At the elbow end of a robot's arm a removable cover has to close the space round a motor and its 320 V leads, and must come off to the rear while a conduit flange, 80 mm across, stays where it is on the elbow axis. Taken from that axis at the frame's rim, the cover stands in a rebate 3.3 mm wide and 2 mm deep round a 68 mm radius, meets the front cover (153 mm high, with flanks leaning 2.4°) at y -15, and is held by M4 threads at (±46, -6) in a panel 144 mm up and by one in each flank at y -6, 20 mm up. The panel is 52 mm in radius, people lean on the cover, it must not keep burning, and 400 are made a year.

The conduit decides this cover's top. A round hole would trap it, so the opening, 81 mm wide, runs on to the seam as a slot: with its screws out, the cover lifts out of the rebate and slides back past the flange.

It is moulded in PC-ABS V0, which puts itself out. The wall is 3 mm, with 0.3 mm of play in the rebate. Height and flanks continue the front cover's, and the 2.4° lean serves as draft. The open edge leans 1°, so that it draws too, and leaves a seam of 0.4 mm.

Two bosses, 9 mm across, reach down from the top to the panel at the screws. They carry a leaning hand and keep the screws from pulling the top in. The flank holes, 5 mm for M4 screws, are drilled in a jig, so the mould needs no slides.

CAD program (CadQuery, mm):

```python
"""Rear cover."""

import math
import cadquery as cq

CLEARANCE = {3: 3.4, 4: 4.5, 5: 5.5, 6: 6.6}


def both(*points):
    return [(side * x, y, z) for x, y, z in points for side in (1, -1)]


def level(points, z):
    return [(x, y, z) for x, y, _ in points]


def tan(degrees):
    return math.tan(math.radians(degrees))


REAR_R, STRAIGHT = 68, 80
REBATE_H = 2
COVER_H, COVER_WALL, COVER_LEAN, TOP_INSET, SEAM_Y, SEAM_GAP, SEAM_LEAN = 153, 3, 2.4, 12, -15, 0.4, 1
CREASE_TOP = 126  # the bevel's lower edge
SHOULDER_TOP = 150  # its upper edge
SHOULDER_INSET, SHOULDER_LEAN = 6, 1.6
POST_H = 140
TOP_PANEL_T = 4
PANEL_TOP = POST_H + TOP_PANEL_T
CONDUIT_FLANGE_D = 80
COVER_BOSS = 9
COVE_R = COVER_WALL / 2  # the round between the cover's top and flanks, inside
REAR_COVER_SCREWS = both((46, -6, COVER_H))
LUG_Y = -16
SIDE_SCREW_Z = 20
SIDE_SCREW_PITCH = 20
SIDE_HOLE = 5
LUG_OUT = (math.cos(math.radians(COVER_LEAN)), 0, math.sin(math.radians(COVER_LEAN)))


def cover_body(wall=0):
    """The cover as one solid; with a wall, the room inside it."""
    shoulder = SHOULDER_TOP - wall
    side = [
        (REAR_R - wall + REBATE_H * tan(COVER_LEAN), -REBATE_H),
        (REAR_R - wall - CREASE_TOP * tan(COVER_LEAN), CREASE_TOP),
        (REAR_R - wall - SHOULDER_INSET - shoulder * tan(SHOULDER_LEAN), shoulder),
        (REAR_R - wall - TOP_INSET, COVER_H - wall),
    ]
    straight = cq.Workplane("XZ").polyline(side + [(-x, z) for x, z in side[::-1]]).close().extrude(STRAIGHT)
    rear = (
        cq.Workplane("XZ")
        .polyline([(0, -REBATE_H), *side, (0, COVER_H - wall)])
        .close()
        .revolve(180, (0, 0), (0, 1))
    )
    return straight.union(rear)


def cover_openings():
    """What the cavity's steel takes out of the cover's top: the way for the conduit flange and the screw holes."""
    r = CONDUIT_FLANGE_D / 2 + 0.5
    steel = (
        cq.Workplane("XY", origin=(0, 0, COVER_H - COVER_WALL))
        .moveTo(-r, 2 * SEAM_Y)
        .lineTo(r, 2 * SEAM_Y)
        .lineTo(r, 0)
        .threePointArc((0, r), (-r, 0))
        .close()
        .extrude(COVER_WALL + 1, taper=-1)
    )
    for p in level(REAR_COVER_SCREWS, PANEL_TOP):
        steel = steel.union(cq.Workplane(obj=cq.Solid.makeCone(
            CLEARANCE[4] / 2, CLEARANCE[4] / 2 + 0.2, COVER_H + 1 - PANEL_TOP, cq.Vector(*p), cq.Vector(0, 0, 1))))
    return steel


def cover_room():
    """The room under the cover, less the bosses, which stand on the top panel."""
    room = cover_body(COVER_WALL).faces(">Z").edges("not <Y").fillet(COVE_R)
    boss_h = COVER_H - 1 - PANEL_TOP
    for p in level(REAR_COVER_SCREWS, PANEL_TOP):
        room = room.cut(cq.Workplane(obj=cq.Solid.makeCone(
            COVER_BOSS / 2 - boss_h * tan(1), COVER_BOSS / 2, boss_h, cq.Vector(*p), cq.Vector(0, 0, 1))))
    return (
        room.faces(">Z")
        .edges("%CIRCLE")
        .edges(cq.selectors.RadiusNthSelector(0))
        .fillet(COVER_WALL / 3)
    )


# the open end of the cover leans so that it draws from the mould
seam_plane = cq.Plane(origin=(0, SEAM_Y + SEAM_GAP / 2, 0), xDir=(1, 0, 0), normal=(0, 1, tan(SEAM_LEAN)))
ahead = cq.Workplane(seam_plane).rect(400, 400).extrude(-100)

shell = cover_body().cut(cover_room()).cut(ahead).cut(cover_openings())

# the screws of the cover in its two flanks
x = REAR_R - COVER_WALL - SIDE_SCREW_Z * tan(COVER_LEAN) + COVER_WALL * LUG_OUT[0]
z = SIDE_SCREW_Z + COVER_WALL * LUG_OUT[2]
for k in (1, -1):
    flank = cq.Plane(
        origin=(k * x, LUG_Y + SIDE_SCREW_PITCH / 2, z),
        xDir=(0, 1, 0),
        normal=(k * LUG_OUT[0], 0, LUG_OUT[2]),
    )
    shell = shell.cut(
        cq.Workplane(flank).workplane(offset=0.2).circle(SIDE_HOLE / 2).extrude(-(COVER_WALL + 0.4))
    )

result = shell
```
